- The gripping face of a demolition machine's two-jaw gripper, which holds pipe, bar and broken concrete, 40 to 180 mm across.
- Each jaw offers a flat steel bed, 60 mm long and 46.4 mm wide, for two pads side by side.
- With the jaws shut, the two beds face each other 37 mm apart.
- Each jaw presses with up to 2.8 kN, so one pad takes about 1.4 kN, often on a single edge.
- A held bar of 70 kg must not swing or slip.
- Abrasive dust, heat from cut steel, no lubrication.
- 600 pads a year.

A flat face would let a round bar roll, so the pad is a shallow vee with teeth. The whole profile lies in one plane and can be laser-cut from 20 mm plate without machining. Wear steel of 450 HB keeps the tooth edges in concrete and can still be welded to the jaw, with preheat.

The pad is 54 mm long and 18 mm high at its ends, so opposite pads all but touch when the jaws shut. The vee drops 4 mm for every 8 mm towards the middle, with three teeth on each side. A 40 mm bar rests on the innermost teeth. Above about 97 mm a pipe bears on the outer corners instead.

Each tooth has a crest 1.5 mm wide, blunt enough not to chip. Two pads of 20 mm leave a 6.4 mm gap on the bed, where dirt can escape.

The model, in CadQuery:

```python
"""Jaw pad. A toothed vee, which keeps a bar from swinging between the jaws."""

import cadquery as cq

JAW_PAD, JAW_PAD_T, JAW_VEE, JAW_TEETH = (54, 18), 20, 12, 3  # a toothed vee

half, high = JAW_PAD[0] / 2, JAW_PAD[1]
pitch, fall = (half - 3) / JAW_TEETH, JAW_VEE / JAW_TEETH
teeth = [(half - k * pitch - back, high - k * fall - down) for k in range(JAW_TEETH) for back, down in ((0, 0), (1.5, 0), (pitch - 2, fall + 1.5))]
pad = (
    cq.Workplane("XY")
    .polyline([(-half, 0), (half, 0), *teeth, *[(-x, y) for x, y in teeth[::-1]]])
    .close()
    .extrude(JAW_PAD_T)
)

result = pad
```
